This case closes the rear of an electric cylinder, carries its motor and houses the belt. One is needed, for a dry workshop.

Datum: screw axis at the body's rear face; y toward the motor, z up. The body is 70 x 68 mm and has M4 threads at (±17, 26), (±24, -29) and (-28, -8). A 30 mm bearing stands 3.00 mm out of it. The case must press on its outer ring only, with a slight nip, and takes the rod's thrust there: 550 N rearward. A shim in the body, in front of that ring, is picked to the measured ring and seats, so that the nip holds.

The motor's axis is at y 72. It is a NEMA 23: 38.1 mm pilot, 5.1 mm holes at 47.14 mm square. It must shift about 1 mm to tension the belt. The screw's pulley has 33 mm flanges, and its end screw reaches 34 mm back. Four M4 tie rods, 64.7 x 58.4 mm about the motor's axis, screw 8 mm into the case. They clamp the motor's cover, a 73 x 66.7 mm tube about the same axis, against the case's front. A lid closes the rear.

Thrust, belt tension and motor all meet in the front wall, so the case is one piece, milled from 6061 from both sides. A casting would need a pattern for a single part. It measures 143.5 x 68 x 50 mm.

The front wall is 8 mm thick. A 30.05 mm seat, 2.96 mm deep, pilots on the bearing and nips its ring by 0.04 mm; a 25 mm hole behind it clears the inner ring. Five screws share the thrust, 110 N each on average.

The motor's M4 screws are tapped into the wall. They have 1.1 mm of play in its 5.1 mm holes, and the pilot hole is lengthened by the same amount. Round the screw's pulley the belt room is 35 mm high, 1 mm clear of the flanges. The case screws sit in pockets open to the outside, on 15 mm of metal, and can be reached without opening the lid.

The model, in build123d:

```python
"""Clamp belt case."""

from dataclasses import dataclass
from build123d import *

CLEAR = {3: 3.4, 4: 4.5, 5: 5.5, 6: 6.6, 8: 9}  # ISO 273 clearance holes
HEAD = {3: 5.5, 4: 7, 5: 8.5, 6: 10, 8: 13}  # ISO 4762 heads
LEAD_IN, PILOT_PLAY, THREAD_SPARE = 0.5, 0.05, 4
RIGHT = (1, 0, 0)
LEFT = (-1, 0, 0)


def corners(a, b, centre=(0, 0)):
    """Four places, a by b apart."""
    return [(centre[0] + i * a / 2, centre[1] + j * b / 2) for i in (-1, 1) for j in (-1, 1)]


def shifted(places, by, turn=1):
    return [(by[0] + turn * a, by[1] + turn * b) for a, b in places]


STROKE = 50


@dataclass(frozen=True)
class Frame:
    """One size of cylinder. x runs along the rod from the rear of the body, z away from the mounting face."""

    name: str
    number: int
    half: float  # half the body's width
    below: float  # rod axis to mounting face
    above: float
    walls: tuple  # of the frame cover: side and top
    length: float
    nose: float
    setback: float  # of the nose from the mounting face
    case: float  # depth of the belt case
    notch: tuple  # its screw notches: y, width, floor
    motor_y: float
    cover_half: float
    cover_top: float
    cover: tuple  # where the motor cover starts and ends
    tube: tuple  # its box tube, a stock size
    motor: float
    brake: float
    lead: float
    spare: float  # from the end of the stroke to the nose, on which the slider lands
    give: float  # the front bumper stands so far out of the nose
    rod_end: float
    stud: tuple  # rod tip: thread and length
    ports: tuple  # grease ports
    flange: tuple  # M6 holes in the nose: across, high, middle

    @property
    def side(self):
        return 1 if self.motor_y > 0 else -1

    @property
    def cover_mid(self):
        return (self.cover_top - self.below) / 2

    @property
    def ties(self):
        """The tie rods, about the motor's axis. They lie in the corners of the motor cover and centre it."""
        return corners(self.tube[0] - 2 * TIE_INSET, self.tube[1] - 2 * TIE_INSET, (0, self.cover_mid))

    @property
    def tie_end(self):
        return self.cover[1] + CAP_SEAT + TIE_OUT

    @property
    def front(self):
        """The face of the nose's boss, from the end of the body."""
        return self.nose + NOSE_BOSSES[-1][1]

    @property
    def tongue_x(self):
        return SLIDER_X + SLIDER_L + STROKE + self.spare

    @property
    def bumper_x(self):
        return self.tongue_x - self.give


CLAMP = Frame("Clamp", 1, half=35, below=34, above=34, walls=(2.8, 3), length=177, nose=23, setback=0, case=50, notch=(17, 11, 15), motor_y=72, cover_half=36.5,
              cover_top=34, cover=(0, 143), tube=(73.025, 66.675), motor=56, brake=0, lead=8, spare=0, give=0.5, rod_end=214, stud=(14, 34), ports=(59,), flange=(56, 54, 0))
PRESS = Frame("Press", 2, half=43, below=49, above=42, walls=(5, 5), length=190, nose=26, setback=1, case=46, notch=(19.5, 15, 10), motor_y=-88.5, cover_half=44.5,
              cover_top=34, cover=(31, 138), tube=(88.9, 82.55), motor=76, brake=28, lead=4, spare=4, give=2, rod_end=230, stud=(16, 39), ports=(76, 127), flange=(70, 74, -3.5))
EDGE_R = 3
NOSE_BOSSES = [(58, 1.5), (44, 4)]  # diameter and height
CAP_SEAT = 14
SCREW_Y = 24
SLIDER_X = 81
SLIDER_L = 24
THRUST_X = -3
THRUST_OD = 30
THRUST_NIP = 0.04
THRUST_LAND = THRUST_OD - 5
CASE_FLOOR, BELT_ROOM, MOTOR_ROOM = 8, 17.5, 28.5
CASE_TOP_SCREWS, CASE_LOW_SCREWS, CASE_SIDE_SCREW = [(-17, 26), (17, 26)], [(-SCREW_Y, -29), (SCREW_Y, -29)], (-28, -8)
LID_SCREWS = [(0, -26), (0, 26)]
MOTOR_PILOT = 38.1
MOTOR_HOLES = corners(47.14, 47.14)
MOTOR_HOLE_D = 5.1
TIE_INSET = 4.15
TIE_L = 170
TIE_OUT = 5


def at_x(x, places):
    return [(x, y, z) for y, z in places]


def outline(points, mode=Mode.ADD):
    """A polygon in the open sketch; a corner's third number is its radius."""
    with BuildSketch(mode=Mode.PRIVATE) as shape:
        Polygon(*[p[:2] for p in points], align=None)
        for p in points:
            if len(p) > 2:
                fillet(shape.vertices().sort_by_distance((*p[:2], 0))[0], p[2])
    add(shape.sketch, mode=mode)


def holes(mouths, way, d, depth, lead_in=0):
    """Holes drilled along way from these mouths."""
    start = (Align.CENTER, Align.CENTER, Align.MIN)
    with Locations(*[Plane(mouth, z_dir=way) for mouth in mouths]):
        Cylinder(d / 2, depth, align=start, mode=Mode.SUBTRACT)
        if lead_in:
            Cone(d / 2 + lead_in, d / 2, lead_in, align=start, mode=Mode.SUBTRACT)


def screw_holes(mouths, way, size, depth, sunk=0):
    """Clearance holes, counterbored for the head if sunk."""
    holes(mouths, way, CLEAR[size], depth)
    if sunk:
        holes(mouths, way, HEAD[size] + 1, sunk)


def case_section(c):
    """The belt case's outline spans the body and the motor cover."""
    near, far = -c.side * c.half, c.motor_y + c.side * c.cover_half
    step = [(c.side * c.half, c.above, EDGE_R), (c.side * (c.half + c.above - c.cover_top), c.cover_top, 8.5)] if c.cover_top < c.above else []
    with BuildSketch(Plane.YZ) as section:
        outline([(near, -c.below, EDGE_R), (near, c.above, EDGE_R), *step, (far, c.cover_top, EDGE_R), (far, -c.below, EDGE_R)][:: -c.side])
    return section.sketch


def case_notches(c):
    """Open pockets in which the belt case's screws sit."""
    y, width, _ = c.notch
    with BuildSketch(Plane.YZ) as notches:
        with Locations((-y, BELT_ROOM + 3), (y, BELT_ROOM + 3)):
            RectangleRounded(width, 40, 5, align=(Align.CENTER, Align.MIN))
        with Locations(*shifted(CASE_LOW_SCREWS, (0, 5.5))):
            RectangleRounded(11, 40, 5, align=(Align.CENTER, Align.MAX))
        if c is CLAMP:
            with Locations((CASE_SIDE_SCREW[0] + 4.5, 0)):
                RectangleRounded(30, 40, 5, align=(Align.MAX, Align.CENTER))
    return notches.sketch


def case_screws(c):
    return CASE_TOP_SCREWS + CASE_LOW_SCREWS + ([CASE_SIDE_SCREW] if c is CLAMP else [])


def lid_screws(c):
    return LID_SCREWS + [(c.motor_y + c.side * (MOTOR_ROOM + 1 + c.cover_half) / 2, 0)]


c = CLAMP

s, near, far = c.side, abs(c.motor_y) - MOTOR_ROOM - 1, abs(c.motor_y) + MOTOR_ROOM + 1
room = [(-BELT_ROOM, BELT_ROOM, 17), (near, BELT_ROOM, 3), (near, MOTOR_ROOM, 6.5), (far, MOTOR_ROOM, 6.5)]
room += [(y, -z, r) for y, z, r in reversed(room)]
with BuildPart() as part:
    extrude(case_section(c), c.case, LEFT)
    extrude(Pos(-c.notch[2], 0, 0) * case_notches(c), c.case, LEFT, mode=Mode.SUBTRACT)
    with BuildSketch(Plane.YZ.offset(-CASE_FLOOR)):
        outline([(s * y, z, r) for y, z, r in room][::-s])
    extrude(amount=c.case, dir=LEFT, mode=Mode.SUBTRACT)
    with BuildSketch(Plane.YZ):  # the motor slides by the play of its flange holes to tension the belt
        with Locations((c.motor_y, 0)):
            SlotCenterToCenter(MOTOR_HOLE_D - 4, MOTOR_PILOT + 0.2)
    extrude(amount=-CASE_FLOOR, mode=Mode.SUBTRACT)
    holes(at_x(0, shifted(MOTOR_HOLES, (c.motor_y, 0))), LEFT, 4, CASE_FLOOR)
    holes([(0, 0, 0)], LEFT, THRUST_OD + PILOT_PLAY, -THRUST_X - THRUST_NIP, LEAD_IN)  # pilots on the bearing and nips its outer ring
    holes([(0, 0, 0)], LEFT, THRUST_LAND, CASE_FLOOR)
    screw_holes(at_x(0, case_screws(c)), LEFT, 4, c.notch[2])
    holes(at_x(0, shifted(c.ties, (c.motor_y, 0))), LEFT, 4, TIE_L - c.tie_end + THREAD_SPARE)
    holes(at_x(-c.case, lid_screws(c)), RIGHT, 3, 10)
    if c is PRESS:  # inspection hole for the belt
        holes([(-17, c.motor_y + s * c.cover_half, c.cover_mid)], (0, -s, 0), 11, c.cover_half - MOTOR_ROOM)

result = part.part
```
